- The driven end of a conveyor drum: it centres the drum in its bearing and brings in the torque from a toothed-belt pulley.
- Datum: the drum tube's end face, z outward along the axis.
- Drum tube: aluminium, bore 61.5, 12 deep.
- Bearing 6002 (bore 15, width 9): z 4 to 13. Its inner ring turns with this part and must sit tight.
- Conveyor side plate: z 4 to 20, with a 26 mm hole beyond the bearing.
- Pulley: bore 12, z 22 to 50, slid on from outside; key 4 x 4 x 20 centred at z 33. Two M5 set screws in its hub, at z 26, bear on key and shaft and hold it endwise. The toothed belt's middle is at z 40, pitch radius 19.1.
- Guard cover: inside face at z 54.
- Torque: 3.85 N m, 5.4 at starting, 187 rpm; up to 1000 N on the bearing if someone leans on the belt.
- The drum rides on a scale; surroundings are wiped damp.
- Yearly need: 200.

Everything that must run true here shares one axis, so plug, bearing seat and pulley shaft are turned from one bar. Stainless 303 cuts freely and needs no plating, which would upset the fits. Only the keyseat is milled.

- **Plug 61.58, 12 long:** 0.08 mm of press in the drum. Its inner face is hollowed 50 wide and 6 deep, which takes about 0.09 kg off the scale.
- **Shoulder 19, up to z 4:** it meets only the bearing's inner ring.
- **Seat 15.012:** a light press, so the turning ring can't creep.
- **Neck 14.5 beyond the seat:** the bearing slides over it freely, and its end at z 22 is the pulley's stop.
- **Shaft 12, to z 50:** flush with the pulley. Starting torque makes 5.4 / 0.0191 = 283 N of belt pull. At the keyseat's start, 17 mm away, that bends the 132 mm³ section to 36 MPa, before belt pre-tension.

The part in CadQuery (millimetres):

```python
"""Drive journal."""

import cadquery as cq

BEARING = {6001: (12, 28, 8, 17.1), 6002: (15, 32, 9, 20.4)}  # bore, outside, width, over the inner ring
PLUG_PRESS = 0.08
JOURNAL_PRESS = 0.012
LEAD = 0.5  # lead-in chamfer of the shaft's end
DRUM_L = 460
DRUM_SEAT = 61.5
DRUM_SEAT_L = 12
JOURNAL_SHOULDER, JOURNAL_RECESS = 19, (50, 6)
SIDE_T = 16
SIDE_Y0 = 234
SIDE_Y1 = SIDE_Y0 + SIDE_T
CHEEK_T = 10
CHEEK_Y0 = SIDE_Y1 - CHEEK_T
SHAFT_D, SHAFT_L = 12, 40
KEY_W = 4
KEY_L = 20
KEY_SUNK = 2.5
KEY_AT = 23
PULLEY_Y = SIDE_Y1 + 2


def keyseat(z):
    """The floor of a key's seat in a shaft along z; it opens toward +x."""
    return cq.Workplane("YZ").workplane(offset=SHAFT_D / 2 - KEY_SUNK).center(0, z).slot2D(KEY_L, KEY_W, 90)


def journal_section(*end):
    """A hollowed plug flush with the tube's end at z = 0, a shoulder for the inner ring and shaft seat 6002; end goes on from there."""
    r, shoulder, (recess, deep) = (DRUM_SEAT + PLUG_PRESS) / 2, SIDE_Y0 - DRUM_L / 2, JOURNAL_RECESS
    return (
        cq.Workplane("XZ")
        .polyline([
            (0, deep - DRUM_SEAT_L), (recess / 2, deep - DRUM_SEAT_L), (recess / 2, -DRUM_SEAT_L), (r - 0.3, -DRUM_SEAT_L), (r, 1 - DRUM_SEAT_L), (r, 0),
            (JOURNAL_SHOULDER / 2, 0), (JOURNAL_SHOULDER / 2, shoulder), (end[0][0], shoulder), *end,
        ])
        .close()
    )


r, seat_end = (BEARING[6002][0] + JOURNAL_PRESS) / 2, SIDE_Y0 - DRUM_L / 2 + BEARING[6002][2]
neck, step, tip = (BEARING[6002][0] - 0.5) / 2, PULLEY_Y - DRUM_L / 2, CHEEK_Y0 + SHAFT_L - DRUM_L / 2
journal = (
    journal_section((r, seat_end), (neck, seat_end + 1), (neck, step), (SHAFT_D / 2, step), (SHAFT_D / 2, tip - LEAD), (SHAFT_D / 2 - LEAD, tip), (0, tip))
    .revolve(360, (0, 0, 0), (0, 1, 0))
    .edges("%CIRCLE")
    .filter(lambda e: abs(e.radius() - JOURNAL_SHOULDER / 2) < 0.01 and abs(e.Center().z) < 0.01)
    .fillet(2)
    .cut(keyseat(CHEEK_Y0 + KEY_AT - DRUM_L / 2).extrude(KEY_W))
)

result = journal
```
